The floor of a benchtop incubator's cabinet joins two side panels whose inner faces are 478 mm apart, and stands on four M10 levelling feet at x ±223.5 mm from the centreline, y 19 and 445 mm behind the front. On it rest a kick panel, fixed at x ±203, y 19; a 55 mm wide power supply with M4 threads in its underside at x 200, y 150 and 300; and two protective-earth points at x 190 and 215, y 98, while a flat rear cover lies against its back at y 480, where folded returns of the side panels fill the corners beyond x ±194 from 2 mm above its underside. Loaded, the cabinet weighs 46 + 14 + 1.5 = 61.5 kg, so on an uneven bench two feet may carry 300 N each; 3,000 are needed a year, for rooms of up to 80 % humidity.

A foot pushing up with 300 N bends the sheet round it, so the base is 2 mm DC01 steel, which sees a quarter of the bending stress of 1 mm. It is laser cut, folded and powder coated with the welded cabinet.

The feet screw into weld nuts. Their collars sit 1.15 mm deep in 12.5 mm holes, so they stay clear of the underside, where the foot bears. The middle of each foot is 15.5 mm from a side panel, a short path for the load.

Side flanges 15 mm high give the side panels a face for spot welds. The 12 mm rear flange backs the cover and is cut back 47 mm at each end, 2 mm short of the side panels' returns. The front edge stays flat, so the kick panel's foot can lie on it.

Kick screws form their own thread in 3.2 mm pilots. The earth studs are pressed into 4 mm holes, and the paint is masked there because it would insulate them. Exposed cut edges are broken 0.3 mm.

The part in CadQuery (millimetres):

```python
"""Base. x = 0 is the centreline, y = 0 the front, and z = 0 the bench, 25 below the underside."""

import cadquery as cq

SHEET = 1
BASE = 2
HALF = 240
DEPTH = 481
BOTTOM = 25
INSIDE, BACK = HALF - SHEET, DEPTH - SHEET
EDGE_BREAK = 0.3  # on the cut edges of the outer panels
REAR_RETURN = 46
FOOT_X, FOOT_Y = 223.5, (19, 445)
HATCH_Y = 225
CLEAR = 4.8
PILOT = 3.2
WELD_NUT = 12.5
SUPPLY_AT = (200, HATCH_Y)
SUPPLY_PITCH = 150
EARTHS = [(190, 98), (215, 98)]

SIDES = (-1, 1)
KICK_SCREWS = [(s * 203, 19) for s in SIDES]
FEET = [(s * FOOT_X, y) for y in FOOT_Y for s in SIDES]
SUPPLY_SCREWS = [(SUPPLY_AT[0], SUPPLY_AT[1] + s * SUPPLY_PITCH / 2) for s in SIDES]

ROOT = 2.5 * BASE  # width of the strip that each bend takes up
SIDE_TRIM = 5
REAR_LENGTH = 2 * (INSIDE - REAR_RETURN - 1)


def flange(plane, origin, length, depth, t):
    """An upright flange with its bend, at an inside radius of one thickness."""
    return (
        cq.Workplane(plane, origin=origin)
        .moveTo(-ROOT, 0)
        .lineTo(-2 * t, 0)
        .tangentArcPoint((2 * t, 2 * t))
        .lineTo(0, depth)
        .lineTo(-t, depth)
        .lineTo(-t, 2 * t)
        .tangentArcPoint((-t, -t))
        .lineTo(-ROOT, t)
        .close()
        .extrude(length)
    )


def break_edges(sheet, t, size):
    """Chamfers the outline of a sheet, on both sides."""
    def across(edge):
        return abs(edge.Length() - t) < 0.01

    return (
        sheet.faces()
        .filter(lambda face: any(across(edge) for edge in face.Edges()))
        .edges()
        .filter(lambda edge: not across(edge))
        .chamfer(size)
    )


# floor, with room for the rear bend and a relief at each of its ends
floor = cq.Workplane(origin=(0, 0, BOTTOM)).box(
    2 * (INSIDE - ROOT), BACK, BASE, centered=(True, False, False)
)
rear_notch = cq.Workplane(origin=(0, BACK - ROOT, BOTTOM)).box(
    REAR_LENGTH + 2 * ROOT, ROOT, BASE, centered=(True, False, False)
)

right = flange("XZ", (INSIDE, BACK - SIDE_TRIM, BOTTOM), BACK - 2 * SIDE_TRIM, 15, BASE)
rear = flange("YZ", (-REAR_LENGTH / 2, BACK, BOTTOM), REAR_LENGTH, 12, BASE)

base = floor.cut(rear_notch).union(right).union(right.mirror("YZ")).union(rear)
base = break_edges(base, BASE, EDGE_BREAK)

# the holes for weld nuts, screws and earth studs stay square
base = (
    base.copyWorkplane(cq.Workplane(origin=(0, 0, BOTTOM)))
    .pushPoints(FEET)
    .circle(WELD_NUT / 2)
    .cutBlind(BASE)
    .pushPoints(SUPPLY_SCREWS)
    .circle(CLEAR / 2)
    .cutBlind(BASE)
    .pushPoints(EARTHS)
    .circle(4 / 2)
    .cutBlind(BASE)
    .pushPoints(KICK_SCREWS)
    .circle(PILOT / 2)
    .cutBlind(BASE)
)

result = base
```
